Service staff reach a delivery robot's computer through a cover on the left end of its base. Above it is only a low gap under the cabinet. Datum: robot centre, heights from the floor.
- Lies on a cross beam at z 212, which reaches from x −165 to −125 and has M5 threads at (−153, ±150), and on two spacers at (−385, ±44).
- Meets a neighbouring cover at x −145.
- The surrounding skirt is 856 x 556 mm inside, corners R83, with its top edge at z 215.
- Posts of 18 mm diameter stand at (−145, ±196).
- A scanner's hood, 70 mm in diameter at its root, rises at (−365, 215) to z 261.
- The cabinet's underside is at z 276. The cover must come off with scanner and cabinet in place.
- Wiped with disinfectant; it carries only a wiping hand.
- 200 a year.

The gap decides the shape. To clear the hood the cover must rise until its underside passes z 261, under a ceiling at 276. A flat 3 mm sheet then has its top at 264 and 12 mm to spare, so it lifts over the hood and slides out. Deep folded edges would use up that room.

Aluminium 5052, laser-cut and powder coated, is light to handle and bears wiping. The outline keeps 0.5 mm from the skirt and 0.25 mm from the seam's middle. The scanner's hole is 72 mm, 1 mm clear all round at the hood's root, and leaves about 18 mm of sheet at the corner.

The posts stand on the seam, so each needs only half of a 19 mm hole in this edge, and the cover draws away from them. Two 5.5 mm holes take the screws at the beam; the far end just rests on its spacers. All cut edges are broken by 0.3 mm on both faces before coating, since the hands that lift the sheet reach under it.

The edge alone would give those hands no hold: the cover's top lies level with the skirt's, and the joint is only 0.5 mm wide. So there is a 25 mm finger hole at (−390, 100), with 25 mm of sheet between it and the end, closed with a blind rubber grommet for a 3 mm sheet. Once screws and grommet are out, one finger there raises the end until the other hand gets under the edge.

CAD program (build123d, mm):

```python
"""Computer lid."""

from build123d import *

SIDES = (-1, 1)  # the two signs of x or y; -x is the left end
UP = (0, 0, 1)
HIGH = (Align.CENTER, Align.CENTER, Align.MAX)
FREE = {3: 3.4, 4: 4.5, 5: 5.5, 6: 6.6, 8: 9.0, 10: 11.0}  # clearance holes
SEAM = 0.5
LENGTH, WIDTH, BASE_R = 860, 560, 85
SKIRT_T = 2
DECK_Z, DECK_T = 215, 3
DECK_LOW = DECK_Z - DECK_T
POST_X = 145
POST_HOLE = 19
GRIP_AT, GRIP_HOLE = (-390, 100), 25  # one finger raises the cover's end here; a blind rubber grommet closes the hole
SCANNER_X, SCANNER_Y = 365, 215  # only the scanner's hood rises through the cover into the gap
SCANNER_HOOD = (70, 62)
WALL_TOP = 162
DECK_SCREW_Y, DECK_SCREW_DX = 150, 8  # deck and lids meet on the beams
SHELF_T = 4
SHELF_Z = WALL_TOP + SHELF_T
TRUNK_X = 195
TRUNK_Y = 240
CONDUIT_D = 40
ROCKER_Y, ROCKER_T = 192, 8  # a wheel carrier's plate under the posts: its inner face and thickness
POST_Y = ROCKER_Y + ROCKER_T / 2


def facing(point, way):
    """A place whose z points along way: the mouth of a hole, or the seat of a screw."""
    return Location(Plane(point, z_dir=way))


def corners(size, inset=0):
    return [(sx * (size[0] / 2 - inset), sy * (size[1] / 2 - inset)) for sx in SIDES for sy in SIDES]


def level(points, z, way=UP):
    return [facing((x, y, z), way) for x, y in points]


def drill(places, d, depth):
    with Locations(*places):
        Cylinder(d / 2, depth, align=HIGH, mode=Mode.SUBTRACT)


POSTS = corners((2 * POST_X, 2 * POST_Y))
DECK_SCREWS = corners((2 * (POST_X - DECK_SCREW_DX), 2 * DECK_SCREW_Y))
LID_SCREWS = corners((2 * (POST_X + DECK_SCREW_DX), 2 * DECK_SCREW_Y))
SCANNERS = [Pos(-s * SCANNER_X, s * SCANNER_Y, SHELF_Z) * Rot(0, 0, 45 + 90 * s) for s in SIDES]  # x points out of the corner


def deck_sheet():
    """Deck and lids as one, before they are parted along the beams."""
    with BuildPart() as sheet:
        with BuildSketch(Plane.XY.offset(DECK_LOW)):
            RectangleRounded(LENGTH - 2 * (SKIRT_T + SEAM), WIDTH - 2 * (SKIRT_T + SEAM), BASE_R - SKIRT_T - SEAM)
        extrude(amount=DECK_T)
        drill(level(POSTS, DECK_Z), POST_HOLE, DECK_T)
        drill(level(DECK_SCREWS + LID_SCREWS, DECK_Z), FREE[5], DECK_T)
        drill([p * Pos(0, 0, DECK_Z - SHELF_Z) for p in SCANNERS], SCANNER_HOOD[0] + 2, DECK_T)
        drill(level([(TRUNK_X, TRUNK_Y)], DECK_Z), CONDUIT_D + 2, DECK_T)
    return sheet.part


def deck_middle(more):
    """What lies between the beams' middles, with a tongue out to the conduit."""
    with BuildSketch(Plane.XY.offset(DECK_LOW)) as middle:
        Rectangle(2 * (POST_X + more), WIDTH)
        with Locations((0, TRUNK_Y)):
            Rectangle(TRUNK_X + more, CONDUIT_D + 10 + 2 * more, align=(Align.MIN, Align.CENTER))
    return middle.sketch


keep = Keep.BOTTOM

with BuildPart() as cover:
    add(deck_sheet())
    extrude(deck_middle(SEAM / 2), DECK_T, mode=Mode.SUBTRACT)
    split(bisect_by=Plane.YZ, keep=keep)
    drill(level([GRIP_AT], DECK_Z), GRIP_HOLE, DECK_T)

result = cover.part
```
